A small joint drive reduces its motor's speed in four spur stages. This part takes the motion from the motor's pinion and passes it to the second wheel. Heights count from the seat round the fixed pin.

- Runs on a hardened 2 mm pin.
- Motor pinion: 12 teeth, module 0.3, 20°, axis 10.25 mm from the pin, height 0 to 2.2 mm.
- Second wheel: 69 teeth, module 0.25, 20°, axis 10.4 mm from the pin on the other side, height 1.15 to 2.05 mm.
- The second wheel's axis is a 2.97 mm shaft that passes through all heights.
- Another gear turns on the same pin from 2.65 mm up.
- Up to 4,700 rpm; 0.03 N m at a stalled joint.
- Greased, in a closed case.
- 22,000 a year.

The two centre distances settle the teeth. At module 0.3, 10.25 mm calls for a wheel of 56 against the pinion's 12. At module 0.25, 10.4 mm calls for a pinion of 14 against 69. The wheel's tip radius is then 8.66 mm, which passes the neighbouring shaft by 0.25 mm.

Wheel and pinion are one piece, 0.9 and 1.65 mm high. The pinion stands straight on the wheel's face, so a hob would have no room to run out. Metal injection forms both sets of teeth at once, and 22,000 a year carries the mould. The steel is 16MnCr5, case-hardened.

Fourteen teeth would be undercut at 20°, so the pinion's profile is shifted outward by 0.3 of the module. At stall its teeth carry 0.03 / 0.00175 = 17 N. The 2.05 mm bore leaves about 0.5 mm of steel under the tooth roots, and a chamfer at its foot helps it onto the pin.

CAD program (build123d, mm):

```python
"""First gear, drawn round its own axis. The seat round the pin, from which the brief counts heights, lies at z = 1.9."""

import math
from build123d import *

LEAD_IN = 0.3
PIN_Y = 10.4
PIN_D = 2
MOTOR_Y = 20.65
BUSH_BORE = 3
STEM_D = BUSH_BORE - 0.03
STAGES = [(0.3, 12, 56), (0.25, 14, 69), (0.25, 18, 65), (0.4, 11, 41)]  # module, pinion, wheel: 310 to 1
AXES = (MOTOR_Y, PIN_Y, 0, PIN_Y, 0)  # from the motor to the output
SHIFT, BACKLASH = 0.3, 0.06
CLUSTERS = [(1.95, 2.85, 4.5), (3.05, 3.95, 6.5), (4.55, 6.45, 11.35)]  # wheel from, wheel to, pinion to
GEAR_BORES = (PIN_D + 0.05, STEM_D + 0.06, PIN_D + 0.05)
PAD_D, PAD_RECESS = 8.8, 0.3  # for the second gear only: the pad that it lies on, and the recess that takes the pad
CUT = Mode.SUBTRACT


def xy(z):
    return Plane.XY.offset(z)


def polar(r, degrees, about=(0, 0)):
    return about[0] + r * math.cos(math.radians(degrees)), about[1] + r * math.sin(math.radians(degrees))


def discs(plane, d, centres=((0, 0),)):
    with BuildSketch(plane) as sketch:
        with Locations(*centres):
            Circle(d / 2)
    return sketch.sketch


def region(plane, runs):
    """The sketch inside a row of points and three-point arcs, joined by lines."""
    edges = []
    for before, run in zip(runs[-1:] + runs, runs):
        if math.dist(tuple(before[-1]), tuple(run[0])) > 1e-6:
            edges.append(Edge.make_line(before[-1], run[0]))
        if len(run) == 3:
            edges.append(Edge.make_three_point_arc(*run))
    with BuildSketch(plane) as sketch:
        add(Face(Wire(edges)))
    return sketch.sketch


def teeth(plane, module, count, shift):
    """Involute spur teeth of 20 degrees, the first one on +x."""
    pitch, angle = module * count / 2, math.radians(20)
    base, tip, root = pitch * math.cos(angle), pitch + module * (1 + shift), pitch - module * (1.25 - shift)
    thickness = module * (math.pi / 2 + 2 * shift * math.tan(angle)) - BACKLASH / 2

    def half(r):
        a = math.acos(min(base / r, 1))
        return math.degrees(thickness / (2 * pitch) + math.tan(angle) - angle - math.tan(a) + a)

    flank = [root, (root + tip) / 2, tip]
    return region(plane, [[polar(r, 360 * k / count + side * half(r)) for r in flank[::-side]] for k in range(count) for side in (-1, 1)])


def wheel_shift(k):
    """The profile shift that brings the wheel of stage k to its pinion."""
    module, pinion, wheel = STAGES[k]
    return abs(AXES[k] - AXES[k + 1]) / module - (pinion + wheel) / 2 - SHIFT


def lead_in(z, d, at=(0, 0), way=1, size=LEAD_IN):
    """Cuts the chamfer at the mouth of a seat that opens downward, or upward with way -1."""
    extrude(discs(xy(z), d + 2 * size, [at]), way * (size + 0.1), taper=45, mode=CUT)


k = 0

low, step, top = CLUSTERS[k]
with BuildPart() as gear:
    extrude(teeth(xy(low), STAGES[k][0], STAGES[k][2], wheel_shift(k)), step - low)
    extrude(teeth(xy(step), STAGES[k + 1][0], STAGES[k + 1][1], SHIFT), top - step)
    extrude(discs(xy(low), GEAR_BORES[k]), top - low, mode=CUT)
    if AXES[k + 1] == PIN_Y:
        lead_in(low, GEAR_BORES[k])
    else:
        extrude(discs(xy(low), PAD_D + 0.2), PAD_RECESS, mode=CUT)

result = gear.part
```
